Design the cover of the robot's camera head. It also carries the camera and sets its tilt by hand, from level to 12° down. Origin: the tilt axis, on the mast's centreline.

Two metal ears carry it, with outer faces at ±27.5 and M3 nuts on the tilt axis. They are 3 mm thick, end 6 mm above the axis, and start 22 mm ahead; the left one ends 7 mm behind, the right one 17. A stepper fills 7 to 27 mm left, 17 to 45 behind, and from 5 below to 15 above the axis. Nothing may touch it at any tilt.

The camera, up to 0.2 kg, stands 42 mm ahead on a 2 mm floor that closes your underside. Its 14 mm lens looks forward at axis height and ends 58.5 mm ahead. Dust must stay out. The head sinks through a hatch, so keep within 70 mm of the centreline. Five a year.

Ribs, pads and screw bosses all sit inside a thin box, and only five are made a year, so it is printed in PA12 and painted.

The box is 60 × 116 × 36 mm with 2 mm walls, which thin to 1.2 mm along the rounded top edges. Its front reaches 61 mm ahead to cover the lens, and corners of 7 mm radius keep it within 68 mm of the centreline at any tilt.

Round pads, 12 mm across, fill the gap between walls and ears. Two M3 screws squeeze them, and friction holds the tilt: 0.2 kg at 42 mm asks only 0.08 Nm.

The end stops are three ribs under the roof that land on the ears, one at level on the longer right ear and two at 12°, so the stepper isn't what stops the head at either end. Between them one place is tight: at about 4° the stepper's lower rear edge passes the left rear screw boss. A fully round boss would leave only 0.2 mm, which a painted print can't be trusted to hold, so that boss has a flat 1 mm deep on its front, which leaves 1.2 mm.

In front, a 16.3 mm recess, 1 mm deep, takes a bonded window over a 14 mm opening. Four bosses start 2 mm above the lower edge, so the floor lies flush, and take small tapping screws.

CAD program (FreeCAD, mm):

```python
"""Hood. Its origin lies on the tilt axis. At each end of the tilt, ribs under its roof land on the yoke's ears, before anything meets the stepper."""

import FreeCAD as App
import Part
from FreeCAD import Vector

UP = Vector(0, 0, 1)
REAR = Vector(0, 1, 0)
SIDES = (1, -1)
HEAD = (60, 116, 36)
HEAD_Y = -3
HEAD_CORNER = 7
HEAD_EDGE = 5
WINDOW_D = 16
STEPPER_Y = 17
YOKE_W = 55
YOKE_FRONT = -22
YOKE_WALL = 3
EAR_R = 6
HEAD_WALL = 2
WINDOW_T = 1
TILT_MOST = 12
RIB_W = 6
TILT_STOPS = [*[(s, YOKE_FRONT + RIB_W / 2, TILT_MOST) for s in SIDES], (-1, STEPPER_Y - RIB_W / 2, 0)]
HEAD_SCREWS = [(s * 24.5, y) for s in SIDES for y in (HEAD_Y - 52, HEAD_Y + 52)]


def through(at, along, d, depth):
    return Part.makeCylinder(d / 2, depth + 0.5, at - along * 0.5, along)


HEAD_LOW, HEAD_FRONT = -HEAD[2] / 2, HEAD_Y - HEAD[1] / 2


def head_body(inset):
    width, length, height = HEAD[0] - 2 * inset, HEAD[1] - 2 * inset, HEAD[2] - inset
    body = Part.makeBox(width, length, height, Vector(-width / 2, HEAD_Y - length / 2, HEAD_LOW))
    corners = [e for e in body.Edges if e.BoundBox.ZLength > 1]
    body = body.makeFillet(HEAD_CORNER - inset, corners)
    top = [e for e in body.Edges if e.CenterOfMass.z > HEAD_LOW + height - 0.01]
    return body.makeFillet(HEAD_EDGE - 2 * inset, top)


ribs = []
for side, y, tilt in TILT_STOPS:
    rib = Part.makeBox(2 * YOKE_WALL, RIB_W, HEAD[2], Vector(side * YOKE_W / 2 - YOKE_WALL, y - RIB_W / 2, EAR_R))
    rib.rotate(Vector(0, 0, 0), Vector(1, 0, 0), -tilt)
    ribs.append(rib.common(head_body(HEAD_WALL / 2)))

hood = head_body(0)
hood = hood.makeFillet(1, [e for e in hood.Edges if e.CenterOfMass.z < HEAD_LOW + 0.01])
hood = hood.cut(head_body(HEAD_WALL))
hood = hood.fuse([Part.makeCylinder(4.2, 8, Vector(x, y, HEAD_LOW + HEAD_WALL)) for x, y in HEAD_SCREWS]).removeSplitter()
# flat on the left rear boss, 1 deep, which the stepper's lower edge passes
hood = hood.cut(Part.makeBox(6, 2, 12, Vector(HEAD_SCREWS[1][0] - 3, HEAD_SCREWS[1][1] - 3.2 - 2, HEAD_LOW)))
# friction pads
pads = [Part.makeCylinder(EAR_R, 1, Vector(s * YOKE_W / 2, 0, 0), Vector(s, 0, 0)) for s in SIDES]
hood = hood.fuse(pads + ribs).removeSplitter()
hood = hood.cut([through(Vector(x, y, HEAD_LOW + HEAD_WALL), UP, 1.75, 7) for x, y in HEAD_SCREWS])
hood = hood.cut([through(Vector(s * HEAD[0] / 2, 0, 0), Vector(-s, 0, 0), 3.2, 3) for s in SIDES])
hood = hood.cut(through(Vector(0, HEAD_FRONT, 0), REAR, WINDOW_D + 0.3, WINDOW_T))
hood = hood.cut(through(Vector(0, HEAD_FRONT, 0), REAR, WINDOW_D - 2, HEAD_WALL + 1))

result = hood.removeSplitter()
Part.show(result)
```
